Two round displays act as the toy's eyes. Your part holds them behind the face plate, upright and centred, and carries a small circuit board.

Datum: the face's centre, at the plate's back edge; x across, y up, z forward. Each display is a 35.6 mm disc, 1.6 mm thick, with a ledge 20 mm wide that reaches 20.3 mm below its centre. Its axis passes through (±29, 0, 17.5) and turns 11° outward; its front lies 5.6 mm behind that point. Foam presses on the front, and a foam pad, 1.4 mm when squeezed, goes behind. Knocks on the eyes end in the plate, so you carry only the foam's force.

Four 5 mm bosses on the plate end at (±41, ±22.3, 4.2). The board's front face is at z = 1.5, with holes at (±29, 5). Moulds here have no side actions. We need 30,000 a year.

The displays tilt, but a one-way mould cannot form tilted pockets. So each pocket is a straight drum along z with a floor sloped by 11°. The drum's centre is at x = 27.8 and not 29, because the tilted axis has moved inward at the display's depth.

One ABS moulding holds both drums, so the eyes keep their distance. The drums widen forward by their draft and are 36.1 mm inside at the displays. That leaves about 0.3 mm of play above and below, and up to 0.5 mm at the sides, where the tilt narrows the display. The rim has a lead-in of up to 0.7 mm. A notch takes each display's ledge, so it can only go in upright. Walls and plate are 1.5 mm.

Four ears reach out to the bosses. Each has a 5.3 mm recess, 0.3 mm deep, which drops over its boss and locates the carrier before the screws go in.

Behind each drum a boss for the board's screw ends at z = 1.5. Two small posts near the middle support the board between them, so that it does not bend when a plug is pushed in.

CAD program (build123d, mm):

```python
"""Screen carrier. Each screen is stuck on its pad in a keyed drum, in plain sight, before the carrier goes on the plate."""

from math import radians, tan
from build123d import *

THIN = 1.5
DRAFT = 1.0
RIB_DRAFT = 0.6
ROOT_R = 0.5
PILOT_D = 1.8
CLEAR_D = 2.6
BOSS_D = 5
SHORT_SCREW = 6
BOSS_SEAT = 0.3
FIT = 0.15
LOBE_R = 32
EYE_X, EYE_SEAT, SPLAY = 29, 17.5, 11  # the face plate's front is one curve, square to both eyes
LENS_SEAT = -3.4
FLANGE_T = 1.2
SCREEN_R = 17.8
SCREEN_T = 1.6
LEDGE_W = 20
GASKET = (39.4, 33.4, 1.5, 1.0)  # outside, inside, thickness, squeezed
PAD = (34.2, 28.2, 2.0, 1.4)  # it has nearly twice the gasket's bearing face, so its foam is about half as firm
CARRIER_Z, DRUM_X, DRUM_R, CARRIER_R, CARRIER_BRIDGE, CARRIER_EAR_R = 3, 27.8, SCREEN_R + FIT, 21.5, 20, 3.6
DRUM_LEAD_IN, DRUM_ROOT_R = 0.8, 0.75
CARRIER_SCREWS = [(sx * 41, sy * 22.3) for sx in (-1, 1) for sy in (-1, 1)]
EYE_BOARD, EYE_BOARD_Z = (76, 19.6, 1.0), 1.5
EYE_BOARD_SCREWS, EYE_BOARD_RESTS = [(-29, 5), (29, 5)], [(-5, -6), (5, -6)]
CORE_LOW = 28
CORE_WALL = 2
FAR = 400
LENS_BACK = LENS_SEAT - FLANGE_T
SCREEN_FRONT = LENS_BACK - GASKET[3]
DRUM_FLOOR = SCREEN_FRONT - SCREEN_T - PAD[3]
FLOOR = CORE_WALL - CORE_LOW
EYES = [Pos(s * EYE_X, 0, EYE_SEAT) * Rot(0, s * SPLAY, 0) for s in (-1, 1)]


def slab(x=(-FAR, FAR), y=(-FAR, FAR), z=(-FAR, FAR)):
    return Solid.make_box(x[1] - x[0], y[1] - y[0], z[1] - z[0], Plane((x[0], y[0], z[0])))


def post(d, tip, root, at=(0, 0), draft=RIB_DRAFT):
    """A round post or core pin along z: d across at its tip, growing toward its root by the draft."""
    return Solid.make_cone(d / 2, d / 2 + abs(root - tip) * tan(radians(draft)), abs(root - tip), Plane((*at, tip), z_dir=(0, 0, root - tip)))


def rib(x, y, tip, root=FLOOR - 0.5):
    """A rib or a blade of the mould along z, growing toward its root by the draft. The default root serves another part of the toy."""
    with BuildPart() as blade:
        with BuildSketch(Plane.XY.offset(tip)):
            with Locations((sum(x) / 2, sum(y) / 2)):
                Rectangle(x[1] - x[0], y[1] - y[0])
        extrude(amount=root - tip, taper=-RIB_DRAFT)
    return blade.part


def pilot(mouth, floor, at=(0, 0)):
    """The core pin of a screw's pilot hole: it has its size halfway down."""
    return post(PILOT_D - abs(mouth - floor) * tan(radians(RIB_DRAFT)), floor, mouth, at)


def rod(d, z0, z1, at=(0, 0)):
    return Solid.make_cylinder(d / 2, z1 - z0, Plane((*at, z0)))


def eased(core, end, radius=ROOT_R):
    """A core of the mould with its tip rounded, at its upper (1) or lower (-1) end: it leaves a fillet in the moulding."""
    tip = core.faces().filter_by(lambda f: f.normal_at().Z * end > 0.9)
    return core.fillet(radius, [e for e in tip.edges() if sum(e in f.edges() for f in tip) == 1])


def behind(eye, depth):
    """All that lies behind that level of an eye."""
    return eye * slab((-40, 40), (-40, 40), (-40, depth))


front, top = CARRIER_Z + THIN, EYE_SEAT + 5
with BuildPart() as part:
    with BuildSketch(Plane.XY.offset(CARRIER_Z)):
        Rectangle(2 * DRUM_X, CARRIER_BRIDGE)
        with Locations((-DRUM_X, 0), (DRUM_X, 0)):
            Circle(CARRIER_R)
        for x, y in CARRIER_SCREWS:
            SlotCenterPoint(((x + DRUM_X * x / abs(x)) / 2, y / 2), (x, y), 2 * CARRIER_EAR_R)
        with Locations(*CARRIER_SCREWS):
            Circle(CLEAR_D / 2, mode=Mode.SUBTRACT)
    extrude(amount=THIN, taper=DRAFT)
    for eye, x, screw in zip(EYES, (-DRUM_X, DRUM_X), EYE_BOARD_SCREWS):
        add(post(2 * (DRUM_R + THIN), top, front, (x, 0)) & behind(eye, SCREEN_FRONT - 0.5))
        fillet([e for e in part.edges(Select.LAST).filter_by(GeomType.CIRCLE) if e.radius < CARRIER_R - 1 and (e.arc_center - (x, 0, front)).length < 0.01], DRUM_ROOT_R)
        keyed = post(2 * DRUM_R, 0, top, (x, 0)) - behind(eye, DRUM_FLOOR)
        add(eased(keyed, -1, DRUM_ROOT_R), mode=Mode.SUBTRACT)
        add(rib((x - LEDGE_W / 2 - FIT, x + LEDGE_W / 2 + FIT), (-LOBE_R, 0), 0, top) - behind(eye, DRUM_FLOOR), mode=Mode.SUBTRACT)
        lead_in = Solid.make_cone(DRUM_R, DRUM_R + DRUM_LEAD_IN + 0.2, DRUM_LEAD_IN + 0.2)
        add(eye * Pos(0, 0, SCREEN_FRONT - 0.5 - DRUM_LEAD_IN) * lead_in, mode=Mode.SUBTRACT)
        add(eased(post(2 * DRUM_R - 0.2, top, 0, (x, 0)) & behind(eye, DRUM_FLOOR - THIN), 1, DRUM_ROOT_R), mode=Mode.SUBTRACT)
        add(post(BOSS_D, EYE_BOARD_Z, top, screw) & behind(eye, DRUM_FLOOR - THIN / 2))
        add(pilot(EYE_BOARD_Z, EYE_BOARD_Z + SHORT_SCREW - EYE_BOARD[2] + 0.8, screw), mode=Mode.SUBTRACT)
    add([post(2, EYE_BOARD_Z, CARRIER_Z, rest) for rest in EYE_BOARD_RESTS])
    add([rod(BOSS_D + 2 * FIT, front - BOSS_SEAT, front + 1, at) for at in CARRIER_SCREWS], mode=Mode.SUBTRACT)  # they locate it on the bosses

result = part.part
```
